A short flexible link joins the housing of a leg-worn sensor to the wire ring of its strap, and must carry a 100 N pull while it bends toward the leg. Measured in mm from the housing's rim, and upward from the plate that closes its channel, a loose steel bar 2 thick and 44 long lies 8.4 inside at height 2.2, and the near side of the ring, of 2 mm wire, lies 12.5 outside at height 1.1, up to about 4° askew. The channel between is 39 wide and 3.5 high at the way out. Sweat wets it daily; with two in each sensor, 4,000 a year are needed.

Bending by hand, daily sweat and a 39 mm channel point to standard 38 mm webbing, 1 mm thick, cut to length and folded. It needs no hole: a loop round the bar spreads the pull over the full width, 100 N / (2 × 38 mm²) = 1.3 MPa in its two legs.

The ends are what could slip. One is folded under at the bar and reaches 4.5 mm past the rim. The other comes back from the ring and runs on between the outer layers to 7 mm inside the rim, almost to the bar. That leaves length for four rows of stitches across it. At 13 needle passes a row, its 50 N make about 1 N a pass.

Three layers with their thread come to about 3.4 mm, which the channel just takes. The loop at the ring stands off the wire by a little over 1 mm, so the ring can lie askew.

The model, in FreeCAD:

```python
"""Ring tab.

x runs outward from the housing's rim. z = 0 is the leg side of the housing's pad; the plate that closes the channel has its upper face at BASE_Z, 4.2 higher.
"""

import math
import FreeCAD as App
import Part
from FreeCAD import Vector

PAD_T = 2  # the pad between leg and plate
PLATE_T = 2.2  # the plate that closes the channel
BASE_Z = PAD_T + PLATE_T
WEB_W = 38
WEB_T = 1
LAYER = WEB_T + 0.04  # from one layer to the next
THREAD_PROUD = 0.15
LOW = THREAD_PROUD + WEB_T / 2  # a layer that lies on its stitches
TAIL_Z = BASE_Z + LOW  # the end that is folded under at the bar
TAB_Z = TAIL_Z + LAYER
OVER_Z = TAB_Z + LAYER  # a ring tab has a third layer: the ring's end runs back between the other two, as far as the bar
BAR_IN = 8.4
BAR_D = 2
BAR_PLAY = 0.1
BAR_LOOP = (BAR_D + BAR_PLAY + WEB_T) / 2
BAR_Z = TAIL_Z + BAR_LOOP
FOLD = 1.5 * WEB_T  # the least radius of its middle line
NOSE = 1.6  # radius of the loops round the ring
RING_S, RING_Z = 12.5, OVER_Z - NOSE  # the ring's near bar
LOOP_PLAY = 1.15  # the loop's nose is centred this far beyond the ring's near bar, so that the ring can lie askew


def runs(course):
    """The straight runs between the turns: start, end and heading in radians."""
    found = []
    for (s0, z0, r0), (s1, z1, r1) in zip(course, course[1:]):
        heading = math.atan2(z1 - z0, s1 - s0) - math.asin((r1 - r0) / math.hypot(s1 - s0, z1 - z0))
        right = Vector(math.sin(heading), 0, -math.cos(heading))
        found.append((Vector(s0, 0, z0) + right * r0, Vector(s1, 0, z1) + right * r1, heading))
    return found


def turns(course):
    """The angle of each turn in radians, with its sign."""
    straight = runs(course)
    return [math.copysign((b[2] - a[2]) * math.copysign(1, r) % math.tau, r) for a, b, (_, _, r) in zip(straight, straight[1:], course[1:])]


def left(heading):
    return Vector(-math.sin(heading), 0, math.cos(heading))


LOOP_Z = RING_Z - NOSE  # the lower layer at the ring
ROUND_BAR = (-BAR_IN, BAR_Z, -BAR_LOOP)
RING_TAB = [(4.5, TAIL_Z, 0), ROUND_BAR, (2.5 - BAR_IN, OVER_Z + FOLD, FOLD), (RING_S + LOOP_PLAY, RING_Z, -NOSE),
            (10.8, LOOP_Z + FOLD, -FOLD), (7.2, TAB_Z - FOLD, FOLD), (1.4 - BAR_IN, TAB_Z, 0)]
course = RING_TAB

straight, sides, edges = runs(course), [], []
for half in (-WEB_T / 2, WEB_T / 2):
    lines = []
    for a, b, heading in straight:
        lines.append(Part.LineSegment(a + left(heading) * half, b + left(heading) * half))
    edges += [line.toShape() for line in lines]
    for line, following, (s, z, r), angle, run in zip(lines, lines[1:], course[1:], turns(course), straight):
        middle = Vector(s, 0, z) + left(run[2] + angle / 2) * (half - r)
        edges.append(Part.Arc(line.EndPoint, middle, following.StartPoint).toShape())
    sides.append((lines[0].StartPoint, lines[-1].EndPoint))
for a, b in zip(*sides):
    edges.append(Part.LineSegment(a, b).toShape())

profile = Part.Face(Part.Wire(Part.sortEdges(edges)[0]))
strip = profile.translated(Vector(0, -WEB_W / 2, 0)).extrude(Vector(0, WEB_W, 0))

result = strip
Part.show(result)
```
